- Front guard of a walk-behind machine: it meets kerbs and walls before the drive unit does.
- Datum: the floor and the machine's middle.
- Carried by the front ends of two upright plates, each 15 mm thick, 105 to 120 mm off the middle, from 300 to 430 mm high.
- The drive unit stands 9 mm behind those ends, between 149 and 277 mm high. It shifts sideways, reaching at most 225 mm left and 190 mm right.
- Front tyres leave 232 mm free on each side of the middle.
- The bonnet's front lip laps over this part and is held by two M6 screws, 38 mm off the middle and 422 mm high.
- Side covers begin at 445 mm.
- Keep 120 mm of ground clearance.
- Worst push: full drive force, 2.7 kN, along the lower edge.
- Wet, gritty sites; 100 a year.

A flat shield is enough, since the two carrying plates already end in one plane. I cut it by laser from 10 mm S355, 400 mm wide and from 140 to 440 mm high, and weld it to them.

The lower edge comes just below the drive unit's front, and the upper edge stays 5 mm under the covers. At 200 mm off the middle the sides keep 32 mm from the tyres. The drive unit's end can therefore stand 25 mm past the left edge at full shift, which I accept for tyre clearance.

The plate hangs 160 mm below its supports. Pushed along the lower edge with 2.7 kN, it bends with 432 Nm; spread over the full width that is 65 MPa, and more close to the two carrying plates.

Corners have a 25 mm radius, so they do not catch on door frames or shins. The thickness also takes the bonnet's M6 threads directly, without nuts behind.

The part in FreeCAD (millimetres):

```python
"""Bumper, drawn lying flat: x to the right from the machine's middle, y up from the floor, z from the front face to the rear."""

import FreeCAD as App
import Part
from FreeCAD import Vector

PLATE = 10
TUB_X = 190
BUMPER_TOP = 440
BONNET_SCREW_X = 38
BONNET_SCREW_Z = 422
SIDES = (-1, 1)


def oblong(x0, x1, y0, y1, radius):
    """A plate with its four upright edges rounded."""
    plate = Part.makeBox(x1 - x0, y1 - y0, PLATE, Vector(x0, y0, 0))
    corners = [e for e in plate.Edges if e.BoundBox.ZLength > PLATE / 2]
    return plate.makeFillet(radius, corners)


shape = oblong(-TUB_X - PLATE, TUB_X + PLATE, 140, BUMPER_TOP, 25)
holes = [(s * BONNET_SCREW_X, BONNET_SCREW_Z, 6) for s in SIDES]

for x, y, d in holes:
    shape = shape.cut(Part.makeCylinder(d / 2, PLATE + 2, Vector(x, y, -1)))

result = shape
Part.show(result)
```
